After winding, every slot of our stator is still open toward the rotor, and its two coils face each other across a bare gap. Close the one and divide the other with a single piece.

Radii are from the shaft's axis. The stator's bore is at 21 mm and the rotor's surface at 20.5 mm. The slot's mouth is 2.4 mm wide. Behind it the lined slot is 5.1 mm wide, and its floor slopes away at 15° to either side of the middle, from a radius of 23.4 mm at the mouth's edges. Between that floor and the coils 0.6 mm is free. The coils stand 2.4 mm apart. In three slots a temperature sensor sits in that gap from a radius of 30.1 mm outward. The stack and the 2 mm thick bases of both end insulators measure 77.5 mm together.

Neighbouring coils can belong to different phases, at 195 V. The piece is pushed in endways and varnished in place. Twelve go into a motor, 60,000 a year.

The shape is constant along the slot, so it is an extruded PET section, cut to 77.5 mm to cover stack and insulator bases.

It has three parts. A tongue 2.3 mm wide fills the mouth with 0.1 mm of play. It starts at a radius of 21.4 mm, 0.4 mm back from the bore, so it can't touch the rotor. A cap just under 0.6 mm thick spreads to both sides beneath the coils and follows the sloping floor. It laps over the liner's edges, so a leak from coil to iron has to creep about 2 mm round it. A web 1 mm thick stands up between the coils and parts the phases, with 0.7 mm free on either side for pushing it in.

The web ends at a radius of 29.8 mm, short of the temperature sensors, so one section serves all twelve slots. The coils reach on to 33.2 mm. Over those last 3.4 mm only their enamel and the 2.4 mm gap part the phases, and air that wide holds off several thousand volts.

CAD program (build123d, mm):

```python
"""Slot wedge. Pushed in along the slot after winding: the tongue fills the mouth, the cap lies under both coils, and the web stands between them."""

import math
from build123d import *

SLIP = 0.04
GLUE_GAP = 0.1
SLOTS = 12
LAMINATION_T = 0.35
LAMINATIONS = 210
TOOTH_W, SHOE_R, YOKE_R, SLOT_MOUTH, SLOT_CORNER = 6, 22.4, 33, 2.4, 0.8
LINER_T = 0.5
WEDGE_CAP, WEDGE_WEB, WEDGE_R = 0.6, 1, (21.4, 29.8)  # the cap laps over the liner's lips: 2 of creepage from coil to iron. The web parts the phases
INSULATOR_BASE = 2
STACK_L = LAMINATIONS * LAMINATION_T
LINER_L = STACK_L + 2 * INSULATOR_BASE


def turned(point, angle):
    c, s = math.cos(math.radians(angle)), math.sin(math.radians(angle))
    return (point[0] * c - point[1] * s, point[0] * s + point[1] * c)


def slot_corners(inset=0):
    """The five corners of a slot that lies along x: shoe, yoke, apex, yoke, shoe."""
    half = 180 / SLOTS
    side = [turned((r, TOOTH_W / 2 + inset), -half) for r in (SHOE_R + inset, YOKE_R - inset)]
    return [*side, ((YOKE_R - inset) / math.cos(math.radians(half)), 0), *[(x, -y) for x, y in reversed(side)]]


def slot_outline(inset=0, mouth=SLOT_MOUTH):
    with BuildSketch() as slot:
        Polygon(((SHOE_R + inset) / math.cos(math.pi / SLOTS), 0), *slot_corners(inset), align=None)
        fillet([v for v in slot.vertices() if abs(v.Y) > 1 or v.X > YOKE_R], SLOT_CORNER - inset)
        with Locations((SHOE_R - 0.5, 0)):
            Rectangle(4, mouth)
    return slot.sketch


tongue, web = WEDGE_R
with BuildPart() as wedge:
    with BuildSketch():
        add(slot_outline(LINER_T + SLIP, SLOT_MOUTH - GLUE_GAP))
        with PolarLocations(SHOE_R + LINER_T + WEDGE_CAP, 2, -180 / SLOTS, 720 / SLOTS):
            Rectangle(YOKE_R, YOKE_R, align=(Align.MIN, Align.CENTER), mode=Mode.SUBTRACT)
        with Locations((tongue, 0)):
            Rectangle(YOKE_R, YOKE_R, align=(Align.MIN, Align.CENTER), mode=Mode.INTERSECT)
            Rectangle(web - tongue, WEDGE_WEB, align=(Align.MIN, Align.CENTER))
    extrude(amount=LINER_L)

result = wedge.part
```
